Between the two 6205 bearings of a mixer's spindle, whose inner rings (25 mm bore, 33.6 mm outside) face each other 73 mm apart, a sleeve must keep that distance and give a 32 mm lip seal its running surface. From the upper bearing's face the seal stands at 4 to 11 mm, and an O-ring of 2 mm cord in a 22 mm groove at 5 to 7.7 mm seals the sleeve to the 25 mm spindle. The sleeve turns with the spindle at 350 rpm, is clamped endwise by the gear's nut, meets grease on one side of the seal, and is pushed through the seal's lip upper end first during assembly; 1,500 are wanted a year.

A seal lip wears a groove in soft steel, so the running surface decides the material. I use C45 tube, hardened to 50 HRC in oil and ground all over. Tube saves drilling out a 73 mm long bore.

The outside is 32 mm for the seal. The bore is 25.06 mm, a slide fit on the spindle, which leaves a wall of about 3.5 mm. Over the 22 mm groove the O-ring has 1.53 mm of height for its 2 mm cord, a squeeze of about a quarter. Chamfers of 0.5 mm in the bore help it over the ring.

Each end of the outside has a lead-in 3 mm long and 1.5 mm deep, so the lip is spread gently and not cut. It ends 1 mm before the seal begins. Both ends are alike, so the sleeve can't be fitted the wrong way round. The end faces, up to 29 mm in diameter, bear only on the bearings' inner rings.

The model, in CadQuery:

```python
"""Spacer. z runs down the spindle from the housing's motor face: the upper bearing's face, from which the brief measures, is at z = 117, and the lower bearing's at 190."""

import cadquery as cq

BIG_BEARING = (25, 33.6, 52, 15)
UPPER_Z = 102
LOWER_Z = 190
SPACER_BORE = 25.06
SPACER_LEAD = (3, 1.5)
EDGE = 0.5
UPPER_END = UPPER_Z + BIG_BEARING[3]
SPINDLE_D = 32

outer = SPINDLE_D / 2
bore = SPACER_BORE / 2
lead_z, lead_r = SPACER_LEAD

# Half section in XZ: the long leg of each lead runs along the axis
spacer = (
    cq.Workplane("XZ")
    .polyline([
        (bore + EDGE, UPPER_END),
        (outer - lead_r, UPPER_END),
        (outer, UPPER_END + lead_z),
        (outer, LOWER_Z - lead_z),
        (outer - lead_r, LOWER_Z),
        (bore + EDGE, LOWER_Z),
        (bore, LOWER_Z - EDGE),
        (bore, UPPER_END + EDGE),
    ])
    .close()
    .revolve(360, (0, 0, 0), (0, 1, 0))
)

result = spacer
```
